At the rear of an underwater robot a free-turning drum spans the gap between the two side frames. It lets the tail roll over pool edges instead of scraping. Datum is the middle of its axle.

The axle is a fixed 8 mm stainless rod, 250 mm long. The frames' end faces lie at 125.5 mm on either side and are round, 35 mm in radius; the drum should continue that outline. From each face, a 14 mm boss round the axle reaches 10 mm inward, and three guide ribs reach 6 mm inward, out to a radius of 32.1 mm. A 6 mm hole through each face, 23.4 mm from the axis, opens the drum to the water. The hull leaves a radius of 39 mm round the axis.

In the worst case the whole robot, 9 kg in air and with 4 kg of wet dirt in its basket, rests on it: 13 kg. Under water it must fill completely and hold no air. Quantity: 30,000 yearly.

A hollow drum that floods is light and adds no lift. ABS, injection moulded, suits it: the mould parts along the axis, and a core enters from each end.

The cores meet at a 3 mm web in the middle, which joins the drum to a hub 90 mm long. The bore must widen toward both ends to release, so the hub bears mainly at its centre and would let the drum tilt. The frames' guide ribs prevent that: the drum's ends have an inner radius of 32.4 mm and run 0.3 mm clear of them.

Under the worst load that clearance is gone. At the hub's centre, 13 kg or 128 N would bend the axle by 128 × 250³ / (48 × 193,000 × 201) = 1.1 mm. The stress would be 128 × 250 / 4 / 50.3 = 159 MPa, which stainless 316 bears. Well before that, the drum's ends come to rest on the guide ribs, which then carry most of the load. They rub at nearly the drum's own radius, so it may slide over the edge instead of rolling. This is still to be tried with 13 kg on a wet pool edge; if the drum slides, the ribs must be shortened and capped with acetal.

Outside, the drum is 70 mm across and 249.8 mm long, 0.6 mm short of each frame. Its middle has 23 ring ribs at a pitch of 9.5 mm, with grooves 1.8 mm deep. The grooves fade out over three pitches, so the smooth ends carry on the frames' outline. At least 1.6 mm of wall stays under them. Eight 13 mm holes in the web join the two halves, and the frames' holes and the gaps at the drum's ends let the air out, so neither traps air.

The part in build123d (millimetres):

```python
"""Tail roller. One drum from frame to frame: ring ribs in the middle, and smooth ends that carry on the frames' fillets."""

import math
from build123d import *

CUT = Mode.SUBTRACT
WALL = 3
TRACK_Y = 170
FRAME_IN = -26.5
ROLLER_R = 35
ROLLER_AXLE_D = 8
ROLLER_PITCH, ROLLER_RIB_H, ROLLER_RIBS, ROLLER_FADE = 9.5, 1.8, 23, 3  # the grooves between its ribs die away over three pitches toward each smooth end
FLARE_L = 18
ROLLER_GAP = 0.6
FLARE_END = FRAME_IN - FLARE_L
ROLLER_L = 2 * (TRACK_Y + FLARE_END - ROLLER_GAP)
ROLLER_HUB = 90
ROLLER_BORE = 32.4
ROLLER_VENTS = (8, 13, 22)

half, root, hub, reach = ROLLER_L / 2, ROLLER_R - ROLLER_RIB_H, ROLLER_AXLE_D / 2, ROLLER_HUB / 2
deep = lambda k: ROLLER_RIB_H * min((min(k, ROLLER_RIBS - k) + 1) / (ROLLER_FADE + 1), 1)
with BuildPart() as roller:
    with BuildSketch(Plane.XZ):
        grooves = [(ROLLER_R - down * deep(k), (k - ROLLER_RIBS / 2) * ROLLER_PITCH + way * ROLLER_PITCH * (0.25 + 0.13 * (1 - down)) * math.sqrt(deep(k) / ROLLER_RIB_H))
                   for k in range(ROLLER_RIBS + 1) for way, down in ((-1, 0), (-1, 1), (1, 1), (1, 0))]
        inside = [(ROLLER_BORE, half), (root - 1.6, half - ROLLER_FADE * ROLLER_PITCH), (root - 2.6, WALL / 2), (hub + 3.2, WALL / 2), (hub + 2.6, reach), (hub + 1.1, reach), (hub + 0.6, reach - 0.6)]
        Polygon((ROLLER_R, -half), *grooves, (ROLLER_R, half), *inside, (hub + 0.15, 0), *[(r, -z) for r, z in inside[::-1]], align=None)
    revolve(axis=Axis.Z)
    with PolarLocations(ROLLER_VENTS[2], ROLLER_VENTS[0]):
        Cylinder(ROLLER_VENTS[1] / 2, WALL, mode=CUT)

result = roller.part
```
